- A robot servo's lever plate is held on its shaft by this part, which must leave no play at 19.6 N m in either direction.
- Shaft: hardened steel, 8 mm, with a flat 3 mm from its axis. The flat is 5.3 mm wide and 16 mm long.
- The plate's hub, 26 mm across and 10.5 mm high, has a face parallel to the flat, 2.5 mm from the axis. Above the hub lies a 58 mm disc.
- Two M5 threads in that face stand 8.5 mm to each side of the shaft's axis, 5 mm above the hub's lower end.
- Each M5 screw pulls with 6 kN. Its head is 8.5 mm across and its length 16 mm.
- Owners fit it themselves and may take it off again.
- Dry rooms, 1,500 a year.

The hub's face lies 0.5 mm behind the shaft's flat, so a straight bar across both touches only the shaft. All 12 kN then presses the shaft into the hub's bore.

That makes the bar a short beam, pulled at both ends and supported in the middle. The bending moment is 6,000 x (8.5 - 1.3) = 43,000 N mm. A section 10 mm high and 8 mm thick has 107 mm³, which gives about 400 MPa. Mild steel would bend, so the bar is 42CrMo4, bought as flat bar already tempered to 30 HRC. It needs only sawing, drilling, deburring and blackening. Left sharp, its edges could cut an owner's fingers, so they and the holes' rims are broken by 0.2 mm before the bar is blackened.

It is 26 mm long, in line with the hub, which just covers the screw heads. Its 10 mm height leaves 0.5 mm under the disc. At 8 mm thick it also leaves about 7.5 mm of a 16 mm screw for the hub's thread.

The two holes are 5.5 mm, normal clearance for M5. The bar is symmetrical, so it can't be fitted the wrong way round.

The part in CadQuery (millimetres):

```python
"""Clamp bar. x = 0 bears on the shaft's flat."""

import cadquery as cq

CLAMP_L = 26
CLAMP_H = 10
CLAMP_T = 8
CLAMP_SCREW_Y = 8.5
CLAMP_SCREWS = [(side * CLAMP_SCREW_Y, CLAMP_H / 2) for side in (-1, 1)]  # (y, z)
M5_CLEAR = 5.5
CLAMP_CHAMFER = 0.2  # owners handle the bar

bar = (
    cq.Workplane("YZ")
    .rect(CLAMP_L, CLAMP_H, centered=(True, False))
    .pushPoints(CLAMP_SCREWS)
    .circle(M5_CLEAR / 2)
    .extrude(CLAMP_T)
    # break all outer edges and the holes' rims
    .edges("<X or >X or <Z or >Z")
    .chamfer(CLAMP_CHAMFER)
)

result = bar
```
